Please design the last link of a walking robot's leg: a forked foot turned by a servo. Datum: the servo's axis is y; x runs along the fork, z up.

- Drive side: a bought horn, fitted from outside after the foot, lies with its arm along x, at y -19.5 to -18.0. Hub 7 mm, from y -19.5 in to -14.7; arm 5 mm wide at the root, 3.8 at the tip, tip centre at 14.2. The servo's collar, with its rim, ends at y -14.2 and its 4.8 mm spline at y -17.0; both are already in place.
- Free side: a 4 mm sleeve, put in after the foot and clamped to the bracket, from y 16.2 to 18.2, then a 4 mm screw head to 19.8. The cheek behind it ends at y 16.2.
- Outward of the axis, the servo's bracket stays within 13.8 mm of it.
- Neighbouring feet limit the width to y ±20.5.
- Ground contact: x 42.7, z -36.5.

Loads: 1.8 N at the ground, 0.18 N m at servo stall. Smooth tables indoors. 120 a year, six to a robot.

Stall torque sets the drive side. Over the horn's 13 mm of useful arm, 0.18 N m is about 14 N, so the horn lies in a fitted pocket in a 5.4 mm fork arm and pushes on its flanks. Four small studs bite 0.25 mm into the horn and take up the play.

The spline stands 2.7 mm into that arm's space. A groove 3 mm deep, open at the underside, lets the fork slide over it without being sprung apart. The free arm is 3.2 mm thick, with a 4.3 mm hole that runs on the sleeve and hides most of the screw head. The crossbar starts at 14.3 mm, just outside the bracket's sweep.

I print it in PLA on the large flat facet of the knee. The arms then rise at about 29° to the layers and the spike's ridge at about 45°. With the fork laid flat, the spike would stand at 74° and bend almost straight across its layers. Only the arms' edges need support.

CAD program (FreeCAD, mm):

```python
"""Foot."""

import FreeCAD as App
import Part
from FreeCAD import Vector

SERVO_UP = 6.8
EAR_T = 2.5
COLLAR_H = 4
COLLAR_TOP = SERVO_UP + COLLAR_H
HUB_D = 7
HORN_H = 4.8
HORN_T = 1.5
HORN_ROOT_W, HORN_TIP_D, HORN_REACH = 5, 3.8, 14.2
HORN_SEAT = COLLAR_TOP + 0.7  # the hub's open end, above the ears' seat
HORN_PLAY = 0.15
SLEEVE_D = 4
LEAD_IN = 0.4
CHEEK_IN = -5.7
LIFT_SEAT = CHEEK_IN + EAR_T
FORK_HALF, HORN_ARM_T, IDLE_ARM_T = 19.7, 5.4, 3.2
ARM_HALF, ARM_BACK, ARM_CORNER = 5.6, 5.3, 3
THROAT, SHOULDER = 14.3, 16.3
RELIEF, RELIEF_SIDE, RELIEF_RIM = 1.4, 2.4, 1.2  # the throat is sunk between two lands and under a rim
KNEE, CROTCH, CROTCH_HALF = (34, -4.3), (29.6, -14.2), 7.2
RIDGE_END, TOE, TOE_L = (43.1, -35.6), (42.7, -36.5), 2.4  # the spike's ridge ends in a small blunt toe
PIVOT_PLAY = 0.3  # on the sleeve; the screw's head lies sunk in the same hole
CRUSH_AT, CRUSH_D, CRUSH = (6.5, 13), 1.4, 0.25  # four round studs bite into the flanks of the horn's arm
SPLINE_WAY_W, SPLINE_WAY_H = 5.4, 3  # the fork slides over the spline by this groove

ALONG = Vector(0, 1, 0)


def polygon(*corners):
    return Part.Face(Part.makePolygon(list(corners) + [corners[0]]))


def side_view(points, y):
    """A face through (x, z) points, at y."""
    return polygon(*[Vector(x, y, z) for x, z in points])


def horn_arm(y, grow=0.0):
    """The horn's arm from the side, at y; its root lies within the hub."""
    root, tip = HORN_ROOT_W / 2 + grow, HORN_TIP_D / 2 + grow
    start, end = Vector(HORN_REACH, y, tip), Vector(HORN_REACH, y, -tip)
    flanks = Part.makePolygon([start, Vector(0, y, root), Vector(0, y, -root), end])
    nose = Part.Arc(end, Vector(HORN_REACH + tip, y, 0), start).toShape()
    return Part.Face(Part.Wire(flanks.Edges + [nose]))


def pair(point, half):
    """The corners at an (x, z) point on both sides of the foot."""
    return Vector(point[0], -half, point[1]), Vector(point[0], half, point[1])


def spike_half(point):
    """Half the spike's width, which grows with the distance from its ridge."""
    def off_ridge(p):
        return ((RIDGE_END[0] - KNEE[0]) * (p[1] - KNEE[1])
                - (RIDGE_END[1] - KNEE[1]) * (p[0] - KNEE[0]))
    return CROTCH_HALF * off_ridge(point) / off_ridge(CROTCH)


knee, ridge_end = Vector(KNEE[0], 0, KNEE[1]), Vector(RIDGE_END[0], 0, RIDGE_END[1])
horn_face = LIFT_SEAT - HORN_SEAT - HORN_H

# fork from the side
fork = side_view([(-ARM_BACK, ARM_HALF - ARM_CORNER), (-ARM_BACK, ARM_CORNER - ARM_HALF),
                  (ARM_CORNER - ARM_BACK, -ARM_HALF), (SHOULDER, -ARM_HALF),
                  (SHOULDER, ARM_HALF), (ARM_CORNER - ARM_BACK, ARM_HALF)], -FORK_HALF)
fork = fork.extrude(ALONG * (2 * FORK_HALF))

# knee with two facets on each side, and spike, triangular in section
heel = (TOE[0] - TOE_L, TOE[1])
top = pair((SHOULDER, ARM_HALF), FORK_HALF)
low = pair((SHOULDER, -ARM_HALF), FORK_HALF)
crotch = pair(CROTCH, CROTCH_HALF)
heels = pair(heel, spike_half(heel))
toes = pair(TOE, spike_half(TOE))
faces = [polygon(a[0], a[1], b[1], b[0])
         for a, b in ((top, low), (low, crotch), (crotch, heels), (heels, toes))]
faces.append(polygon(toes[0], toes[1], ridge_end))
faces.append(polygon(top[0], knee, top[1]))
for i in (0, 1):
    for corners in ([low[i], top[i], crotch[i]],
                    [top[i], knee, crotch[i]],
                    [knee, ridge_end, toes[i], heels[i], crotch[i]]):
        faces.append(polygon(*(corners if i else corners[::-1])))
leg = Part.Solid(Part.Shell(faces))
foot = fork.fuse(leg).removeSplitter()

# between the arms
foot = foot.cut(Part.makeBox(THROAT + ARM_BACK, 2 * FORK_HALF - HORN_ARM_T - IDLE_ARM_T, 2 * ARM_HALF,
                             Vector(-ARM_BACK, HORN_ARM_T - FORK_HALF, -ARM_HALF)))
foot = foot.cut(Part.makeBox(2 * RELIEF, 2 * (FORK_HALF - RELIEF_SIDE) - HORN_ARM_T - IDLE_ARM_T,
                             2 * ARM_HALF - RELIEF_RIM,
                             Vector(THROAT - RELIEF, HORN_ARM_T + RELIEF_SIDE - FORK_HALF, -ARM_HALF)))

# the horn lies flush, and its arm turns the foot
foot = foot.cut(horn_arm(-FORK_HALF, HORN_PLAY).extrude(ALONG * (FORK_HALF + horn_face + HORN_T)))
for x in CRUSH_AT:
    flank = (HORN_ROOT_W + (HORN_TIP_D - HORN_ROOT_W) * x / HORN_REACH) / 2
    for side in (-1, 1):
        foot = foot.fuse(Part.makeSphere(CRUSH_D / 2, Vector(x, horn_face + HORN_T / 2,
                                                             side * (flank - CRUSH + CRUSH_D / 2))))
hub_r = HUB_D / 2 + HORN_PLAY
foot = foot.cut(Part.makeCylinder(hub_r, HORN_ARM_T, Vector(0, -FORK_HALF, 0), ALONG))
foot = foot.cut(Part.makeCone(hub_r + LEAD_IN / 2, hub_r, LEAD_IN / 2, Vector(0, -FORK_HALF, 0), ALONG))

half = SPLINE_WAY_W / 2
spline_way = side_view([(half, 0), (-half, 0), (-half, -ARM_HALF), (half + LEAD_IN, -ARM_HALF),
                        (half, 2 * LEAD_IN - ARM_HALF)], HORN_ARM_T - FORK_HALF)
foot = foot.cut(spline_way.extrude(ALONG * -SPLINE_WAY_H))
foot = foot.cut(Part.makeCylinder((SLEEVE_D + PIVOT_PLAY) / 2, IDLE_ARM_T,
                                  Vector(0, FORK_HALF - IDLE_ARM_T, 0), ALONG))
foot = foot.removeSplitter()

# the piece lies on the knee's large facet, as it is printed
up = Vector(KNEE[1] - ARM_HALF, 0, SHOULDER - KNEE[0]).normalize()
knee_facet = App.Placement(Vector(SHOULDER, 0, ARM_HALF), App.Rotation(ALONG, up.cross(ALONG), up, "ZXY"))

result = foot.transformed(knee_facet.inverse().toMatrix())
Part.show(result)
```
